Design the link that turns on a robot arm's base and holds the shoulder. The datum is the vertical axis J1 at the arm's foot. The base ends at height 210. Below, the drive offers a Ø90 boss whose face is at 215, with eight M8 threads on Ø72. The shoulder axis J2 is 25 forward and 400 up.

The upper arm's hub there is 129 wide with a radius of 84, and swings 135° forward and 100° back from upright. A driven flange, Ø130 with a Ø110 spigot and twelve M5 on Ø120, bears 79 left of the middle. A trunnion flange, Ø84 with a Ø62 spigot and four M4 on Ø73, bears 79 to the right. Cables rise along J1 and cross to the right side. J2 gives up to 459 N m, and an end stop under the link up to 1.2 kN m. Make 80 a year.

The shoulder is held on both sides, so the link is a fork. At 80 a year I sand cast it in A356 round one core; milled from solid it would be mostly chips, and a die would not pay. Walls are 7 mm with 1.5° of draft.

The cheeks stand 133 apart, 2 mm clear of the arm on each side, and are 12.5 thick at the flange seats. Outside them the casting widens to 224 mm at the seats of two caps, which makes room for the cables on the right. Ø134 openings on both sides let a key reach the flange screws, and the caps close them.

The floor between the cheeks falls away toward the front, where the arm swings down. A Ø92 hole in it gives access to the eight M8 screws and the cables. The underside is milled at 212, 2 mm over the base, with three M6 threads and two reamed Ø8 holes for the stop. The J2 seats are milled from both sides after casting.

The part in CadQuery (millimetres):

```python
"""Turret."""

import math
import cadquery as cq

SHOULDER_OUT, SHOULDER_UP = 25, 400  # J2 from the middle of the foot
DRAFT = 1.5
TURRET_ROWS = [(208, -104, 104, 104, 2), (235, -105, 105, 105, 2.05), (265, -102, 105, 109, 2.4), (305, -93, 106, 119, 3.5), (350, -78, 109, 127, 5.5), (399, -62, 111, 128, 7), (486, -61, 111, 128, 7)]  # rows that run along z


def section(z, x0, x1, high, n, slope):
    """A link's outline across its length; both halves lean in from the parting by slope."""
    x, half, edges = (x0 + x1) / 2, (x1 - x0) / 2, []
    for side in (1, -1):
        lean = min(slope * high, 0.6 * half)
        turns = [k * math.pi / 400 for k in range(401)]
        rise = [abs(math.sin(t)) ** (2 / n) if 0 < k < 400 else 0 for k, t in enumerate(turns)]
        fine = [cq.Vector(x + (half - lean * r) * math.copysign(abs(math.cos(t)) ** (2 / n), math.cos(t)), side * high * r, z) for t, r in zip(turns, rise)]
        run = [0]
        for a, b in zip(fine, fine[1:]):
            run.append(run[-1] + (b - a).Length)
        points = [fine[0]]
        for k in range(1, 16):
            s = run[-1] * k / 16
            i = sum(r <= s for r in run) - 1
            points.append(fine[i] + (fine[i + 1] - fine[i]) * ((s - run[i]) / (run[i + 1] - run[i])))
        points.append(fine[-1])
        ways = [cq.Vector(-lean, way * side * high, 0).normalized() * (run[-1] / 16) for way in (1, -1)]
        edges.append(cq.Edge.makeSpline(points, tangents=ways, parameters=list(range(17)), scale=False))
    return cq.Wire.assembleEdges(edges)


def barrel(row, radius):
    """Rows that close an end as a barrel about the joint's axis."""
    x, y0, y1, high, n = row
    y = (y0 + y1) / 2
    return [(x + radius * (1 - math.sqrt(1 - f * f)), y + (y0 - y) * f, y + (y1 - y) * f, high * (1 - 1.45 * (1 - f) ** 5), 2.5 + (n - 2.5) * f ** 0.7) for f in (0.12, 0.2, 0.3, 0.4, 0.5, 0.6, 0.7, 0.8, 0.87, 0.93, 0.97, 0.99, 1)]


def even(rows):
    """Rows at even steps, on curves that pass through the given ones and never overshoot them."""
    steps = [math.hypot(b[0] - a[0], max(abs(v - u) for u, v in zip(a[1:4], b[1:4]))) for a, b in zip(rows, rows[1:])]
    rates = [[(v - u) / h for u, v in zip(a, b)] for a, b, h in zip(rows, rows[1:], steps)]
    slopes = [rates[0], *([2 * p * q / (p + q) if p * q > 0 else 0 for p, q in zip(a, b)] for a, b in zip(rates, rates[1:])), rates[-1]]
    out, count = [], min(max(round(sum(steps) / 14), 20), 56)
    for i in range(count):
        s, k = i * sum(steps) / (count - 1), 0
        while k < len(steps) - 1 and s > steps[k]:
            s, k = s - steps[k], k + 1
        t, h = s / steps[k], steps[k]
        out.append([(1 + 2 * t) * (1 - t) ** 2 * a + t * (1 - t) ** 2 * h * p + t * t * (3 - 2 * t) * b + t * t * (t - 1) * h * q for a, b, p, q in zip(rows[k], rows[k + 1], slopes[k], slopes[k + 1])])
    return out


def body(rows, wall=0.0, end=0):
    """A smooth solid through rows. end: the radius of a barrel at that end. With wall: the room inside it."""
    if wall:
        slope = lambda k, i: (rows[min(k + 1, len(rows) - 1)][i] - rows[max(k - 1, 0)][i]) / (rows[min(k + 1, len(rows) - 1)][0] - rows[max(k - 1, 0)][0])
        rows = [(r[0], *(r[i] + wall * math.hypot(1, slope(k, i)) * (1 if i == 1 else -1) for i in (1, 2, 3)), r[4]) for k, r in enumerate(rows)]
    if end:
        last = barrel((rows[-1][0] - wall, *rows[-1][1:]), wall - end)[::-1]
        rows = [r for r in rows[:-1] if r[0] < last[0][0] - 1] + last
    rows = even(rows)
    near = [(rows[max(k - 1, 0)], rows[min(k + 1, len(rows) - 1)]) for k in range(len(rows))]
    steep = [min(math.hypot(1, max(abs(b[1] - a[1]), abs(b[2] - a[2])) / (b[0] - a[0])), 4) for a, b in near]
    return cq.Solid.makeLoft([section(*r, math.tan(math.radians(DRAFT)) * s) for r, s in zip(rows, steep)])


def turret_skin(wall=0.0):
    return body(TURRET_ROWS, wall, end=86)


X, Y, Z = cq.Vector(1, 0, 0), cq.Vector(0, 1, 0), cq.Vector(0, 0, 1)
PITCH = {3: 0.5, 4: 0.7}
CLEARANCE = {8: 9}
LEAD_IN = 0.5  # chamfer on bores, spigots and shaft ends


def circle_of(d, count, first=0.0):
    """Places at even steps round a circle of diameter d."""
    return [(d / 2 * math.cos(a), d / 2 * math.sin(a)) for a in (math.radians(first + 360 * k / count) for k in range(count))]


def facing(origin, way):
    """The plane of a flange that faces way; its x is the link's, or its y where the flange faces along x."""
    return cq.Plane(origin, Y if abs(way.x) > 0.5 else X, way)


def on(plane, places):
    return [plane.toWorldCoords((x, y, 0)) for x, y in places]


def rod(at, way, d, length):
    return cq.Solid.makeCylinder(d / 2, length, cq.Vector(at), way)


def block(x0, x1, y0, y1, z0, z1):
    return cq.Solid.makeBox(x1 - x0, y1 - y0, z1 - z0, cq.Vector(x0, y0, z0))


def spun(points, at, way):
    """A half section of (radius, height) points, revolved about way."""
    solid = cq.Workplane("XZ").polyline(points).close().revolve(360, (0, 0, 0), (0, 1, 0)).val()
    return solid.moved(facing(at, way).location)


def tapped(m, at, way, depth):
    """A blind tapped hole, with the end of the hole that the tap enters."""
    core, bottom = round(m - PITCH[m] + 0.01, 1), depth + 2 * PITCH[m]
    return spun([(0, 0), (m / 2, 0), (m / 2, depth), (core / 2, depth), (core / 2, bottom), (0, bottom + 0.18 * core)], at, way)


def seat(at, way, d, depth, fit=True):
    """A round recess; a fit is bored and has a lead-in."""
    r = d / 2
    mouth = [(r + LEAD_IN, 0), (r, LEAD_IN)] if fit else [(r, 0)]
    return spun([(0, 0), *mouth, (r, depth), (0, depth)], at, way)


def across(outline, y0, y1):
    """An outline drawn in the arm's middle plane (x, z), extruded from y0 to y1."""
    return cq.Solid.extrudeLinear(outline, [], cq.Vector(0, 0, y0 - y1)).moved(cq.Plane.named("XZ", (0, y0, 0)).location)


def drafted(outline, half):
    """An outline in the middle plane, drawn out to both sides with draft."""
    narrow = outline.offset2D(-half * math.tan(math.radians(DRAFT)), "intersection")[0]
    side = cq.Solid.makeLoft([outline, narrow.translate(cq.Vector(0, 0, half))]).moved(cq.Plane.named("XZ").location)
    return side.fuse(side.mirror("XZ")).clean()


def rounded_outline(points, radius):
    outline = cq.Wire.makePolygon([cq.Vector(x, y, 0) for x, y in points], close=True)
    return outline.fillet2D(radius, outline.Vertices())


def teardrop(a, ra, b, rb):
    """Two circles and the tangents between them."""
    way = math.atan2(b[1] - a[1], b[0] - a[0])
    turn = math.acos((ra - rb) / math.dist(a, b))
    rim = lambda c, r, angle: (c[0] + r * math.cos(angle), c[1] + r * math.sin(angle))
    return (
        cq.Workplane("XY")
        .moveTo(*rim(a, ra, way + turn))
        .threePointArc(rim(a, ra, way + math.pi), rim(a, ra, way - turn))
        .lineTo(*rim(b, rb, way - turn))
        .threePointArc(rim(b, rb, way), rim(b, rb, way + turn))
        .close()
        .val()
    )


SIZE_32_OUTPUT = 110
HUB_FLANGE, HUB_PCD, HUB_M = 130, 120, 5
BASE_HUB_BOSS = 90
TURRET_BOLTS = circle_of(72, 8)
TRUNNION_FLANGE, TRUNNION_PCD, TRUNNION_M, TRUNNION_SPIGOT = 84, 73, 4, 62
HUB_BOLTS = circle_of(HUB_PCD, 12, 15)
TRUNNION_BOLTS = circle_of(TRUNNION_PCD, 4, 45)
TUBE_SCREWS = circle_of(43, 2)
STOCK = 2.5  # left on cast faces that are machined


def zero_mark(skin, at, way):
    """A dimple where a line from at meets a link's skin. Each axis has one on both its links; side by side, they fix the encoder's turn count."""
    at = cq.Vector(at)
    inside = cq.Edge.makeLine(at, at + way * 150).intersect(skin)
    meets = min((v.Center() for v in inside.Vertices()), key=lambda p: (p - at).Length)
    return spun([(0, 0), (1.5, 0), (1.5, 2.5), (0, 2.5 + 0.3 * 3)], meets - way, way)


def flange_seats(face, flange, spigot, wall):
    """Spot face and pilot bore for a hub or trunnion whose flange bears on the plane face."""
    way = -face.zDir
    return [seat(face.origin - way * 7, way, flange + 2, 7, False), seat(face.origin, way, spigot, wall + 1)]


TURRET_SEAT = 215
TURRET_LOW, TURRET_FLOOR, TURRET_WALL = 212, 227, 7
CHEEK, CHEEK_SEAT, CAP_SEAM, CAP_BORE = 66.5, 79, 112, 134  # a cheek's inner face, the seat in it, and its cap
SADDLE, SADDLE_HOLE, SADDLE_COVER = 283, 92, 114
SADDLE_SCREWS = circle_of(103, 4, 45)
TURRET_EARTH = circle_of(84, 1, 67.5)[0]
DOG_PCD = 128
DOG_SCREWS, DOG_PINS = ([circle_of(DOG_PCD, 1, 180 + a)[0] for a in angles] for angles in ((-40, 0, 40), (-20, 20)))
J2 = (SHOULDER_OUT, SHOULDER_UP)
TURRET_DRIVEN, TURRET_FREE = facing((J2[0], CHEEK_SEAT, J2[1]), Y), facing((J2[0], -CHEEK_SEAT, J2[1]), -Y)
CAP_CATCH = 4
TURRET_SEATS = [
    seat(Z * TURRET_LOW, Z, BASE_HUB_BOSS, TURRET_SEAT - TURRET_LOW),
    seat(Z * TURRET_SEAT, Z, 36, 16),
    *(seat((J2[0], s * CAP_SEAM, J2[1]), Y * -s, CAP_BORE, 12) for s in (1, -1)),
    *flange_seats(TURRET_DRIVEN, HUB_FLANGE, SIZE_32_OUTPUT, CHEEK_SEAT - CHEEK),
    *flange_seats(TURRET_FREE, TRUNNION_FLANGE, TRUNNION_SPIGOT, CHEEK_SEAT - CHEEK),
]
TURRET_SPOTS = [rod((x, y, TURRET_FLOOR + STOCK), -Z, 15, STOCK) for x, y in TURRET_BOLTS]
SADDLE_HOLES = [
    *(rod((x, y, SADDLE), -Z, 4, 8) for x, y in SADDLE_SCREWS),
    *(tapped(3, (x, y, TURRET_FLOOR + STOCK), -Z, 9) for x, y in TUBE_SCREWS),
    tapped(4, (*TURRET_EARTH, TURRET_FLOOR + STOCK), -Z, 9),
]
CHEEK_HOLES = [
    *(rod(at, -Y, HUB_M, CHEEK_SEAT - CHEEK) for at in on(TURRET_DRIVEN, HUB_BOLTS)),
    *(rod(at, Y, TRUNNION_M, CHEEK_SEAT - CHEEK) for at in on(TURRET_FREE, TRUNNION_BOLTS)),
    *(rod((at.x, -CHEEK - TURRET_WALL, at.z), Y, 5, TURRET_WALL) for at in on(TURRET_DRIVEN, HUB_BOLTS[1::3])),
]  # the last four are tooling holes
TURRET_HOLES = [
    *(rod((x, y, TURRET_SEAT), Z, CLEARANCE[8], TURRET_FLOOR + STOCK - TURRET_SEAT) for x, y in TURRET_BOLTS),
    *(rod((x, y, TURRET_LOW), Z, 6, 12) for x, y in DOG_SCREWS),
    *(rod((x, y, TURRET_LOW), Z, 8, 12) for x, y in DOG_PINS),
]


def saddle_outline(drop=0.0):
    """The room between the cheeks; its floor falls away where the upper arm swings down."""
    top = SADDLE + STOCK - drop
    return rounded_outline([(-125, 262 - drop), (-62, top), (58, top), (125, 222 - drop), (125, 500), (-125, 500)], 12)


def cap_outline(inset=0.0):
    return teardrop(J2, 95 - inset, (J2[0] - 8, J2[1] - 22), 74 - inset)


def turret_gap():
    return drafted(saddle_outline(), CHEEK).fuse(rod(Z * SADDLE, Z, SADDLE_COVER + 2, 8))


def turret_room():
    walls = [
        across(saddle_outline(STOCK + 8), -CHEEK - TURRET_WALL, CHEEK + TURRET_WALL),
        block(-120, 120, -120, 120, 190, TURRET_LOW + 12),
        rod(Z * 200, Z, 96, TURRET_FLOOR + STOCK - 200),
        rod((J2[0], CHEEK, J2[1]), Y, HUB_FLANGE + 6, CHEEK_SEAT + STOCK - CHEEK),
        rod((J2[0], -CHEEK, J2[1]), -Y, 90, CHEEK_SEAT + STOCK - CHEEK),
        *(across(cap_outline(-6), s * (CAP_SEAM - 9), s * 140) for s in (1, -1)),
    ]
    return turret_skin(TURRET_WALL).cut(*walls).fuse(rod(Z * (SADDLE - 15), Z, SADDLE_HOLE, 25))


skin, room, gap = turret_skin(), turret_room(), turret_gap()
flats = [block(-120, 120, -120, 120, 190, TURRET_LOW), *(across(cap_outline(), s * CAP_SEAM, s * 140) for s in (1, -1))]
marks = [zero_mark(skin, (0, -150, TURRET_LOW + 6), Y), zero_mark(skin, (-150, -CHEEK - 8, J2[1] + 15), X)]

turret = skin.cut(gap, *flats).cut(room)
for recess in TURRET_SEATS:
    turret = turret.cut(recess)
turret = turret.cut(*(rod((J2[0], s * (CAP_SEAM - CAP_CATCH), J2[1]), Y * -s, CAP_BORE + 2, 3) for s in (1, -1)))
turret = turret.cut(*TURRET_SPOTS)  # counterbores first
turret = turret.cut(*TURRET_HOLES, *SADDLE_HOLES, *CHEEK_HOLES, *marks)

result = cq.Workplane(obj=turret)
```
